This part closes the back of a motorised camera-gimbal joint and links it to the next arm. Depths are from the rim of the joint's housing.

- Housing: 56 mm outside, 50.05 mm bore, with four 3.4 mm radial holes 4 mm inside the rim.
- Shaft bearing: 6803 (17 x 26 x 5 mm), its inner end 8 mm inside the rim. It must run true to the housing's bore.
- Encoder: a 21 mm magnet ring on the shaft, ending level with the rim. Its reader, a board of 34.8 mm, must face it from 1.5 mm outside the rim.
- Next arm: a flat flange up to 6 mm behind the rim, with four 3.4 mm holes on a 20.5 mm radius. It must be located without play.
- A motor lead, 3 mm thick at most, leaves at 19 mm radius and needs a 5 mm hole for its sleeve, which ends at the reader's inner face.
- Load: 0.8 N m about the shaft, and about 55 N across it, up to 180 mm from the next arm's flange.
- Dusty outdoor air; 180 a year.

Motor gap and encoder both depend on the shaft running true, so the spigot and the bearing seat are turned in one chucking, from 6061 bar.

- The 50 mm spigot enters the housing by 8 mm and centres the cap. Four radial M3 threads in it meet the housing's holes, so the screws need no flange outside the 56 mm diameter.
- The bearing's seat is 25.99 mm, a light press fit, and opens at the spigot's inner end.
- Behind it a 23.5 mm bore clears the magnet ring, and a recess 35 mm wide and 3 mm deep sets the reader at its distance.
- The back flange is 4.5 mm thick. Four M3 threads hold the next arm, and two 3 mm dowel holes locate it, since screws in clearance holes would let the joint's zero shift.

At 20.5 mm radius the peak torque is only 39 N. The 55 N count for more: at 180 mm they bend the joint with 9.9 N m, which two pairs of screws 29 mm apart take with about 170 N a screw. An M3 screw of class 8.8 clamps with some 2 kN, so the contents set the size. Fits are masked when it is anodised.

The model, in CadQuery:

```python
"""Joint cap. z runs along the shaft from the housing's far end: the housing's rim is at 41.5, the spigot's inner end at 33.5 and the cap's back at 46."""

import math
import cadquery as cq

PITCH = {2.5: 0.45, 3: 0.5, 4: 0.7, 5: 0.8, 6: 1}  # ISO 261 coarse threads
JOINT_D = 56
JOINT_L = 46
CAP_T = 4.5
CAP_SPIGOT = 8
STACK_D = 50
REAR_BEARING = (17, 19.9, 26, 5)
LEAD_D = 5
REAR_SEAT = REAR_BEARING[2] - 0.012
READER_D = 35
READER_SUNK = 3
STOP_D = 3
STOP_L = 10
CAP_Z = JOINT_L - CAP_T - CAP_SPIGOT
CAP_HOLE_R = 20.5
LEAD_HOLE_R = 19
LEAD_HOLE_ANGLE = 67.5
DOWEL_R = 21
DOWEL_ANGLE = 112.5


def polar(r, angle):
    return (r * math.cos(math.radians(angle)), r * math.sin(math.radians(angle)))


def ring(r, count, start=0):
    return [polar(r, start + k * 360 / count) for k in range(count)]


DOWEL_HOLES = ring(DOWEL_R, 2, DOWEL_ANGLE)
CAP_HOLES = ring(CAP_HOLE_R, 4, 45)
LEAD_HOLE = polar(LEAD_HOLE_R, LEAD_HOLE_ANGLE)
CAP_SCREWS = [((*polar(STACK_D / 2, a), CAP_Z + CAP_SPIGOT / 2), (*polar(1, a), 0)) for a in (0, 90, 180, 270)]


def bore(part, plane, points, d, depth):
    return part.copyWorkplane(cq.Workplane(plane)).pushPoints(points).hole(d, depth)


def tap(part, plane, points, d, depth):
    """Blind threads, with the drill three pitches deeper."""
    part = bore(part, plane, points, d, depth)
    return bore(part, plane, points, round(d - PITCH[d] + 0.01, 1), depth + 3 * PITCH[d])


HOUSING_L = JOINT_L - CAP_T
CAP_PROFILE = [(REAR_SEAT / 2 + 0.4, CAP_Z), (STACK_D / 2 - 0.4, CAP_Z), (STACK_D / 2, CAP_Z + 0.4), (STACK_D / 2, HOUSING_L), (JOINT_D / 2, HOUSING_L), (JOINT_D / 2, JOINT_L - 1), (JOINT_D / 2 - 1, JOINT_L), (READER_D / 2, JOINT_L),
               (READER_D / 2, JOINT_L - READER_SUNK), (11.75, JOINT_L - READER_SUNK), (11.75, CAP_Z + REAR_BEARING[3] + 0.2), (REAR_SEAT / 2, CAP_Z + REAR_BEARING[3] + 0.2), (REAR_SEAT / 2, CAP_Z + 0.4)]

BACK = cq.Plane(origin=(0, 0, JOINT_L), xDir=(1, 0, 0), normal=(0, 0, 1))

cap = cq.Workplane("XZ").polyline(CAP_PROFILE).close().revolve(360, (0, 0, 0), (0, 1, 0))
cap = tap(cap, BACK, CAP_HOLES, 3, 7.5)
cap = bore(cap, BACK, [LEAD_HOLE], LEAD_D, JOINT_L - CAP_Z)
cap = bore(cap, BACK, DOWEL_HOLES, STOP_D, STOP_L / 2)
for point, way in CAP_SCREWS:
    cap = tap(cap, cq.Plane(origin=point, xDir=(0, 0, 1), normal=way), [(0, 0)], 3, 6.5)

result = cap
```
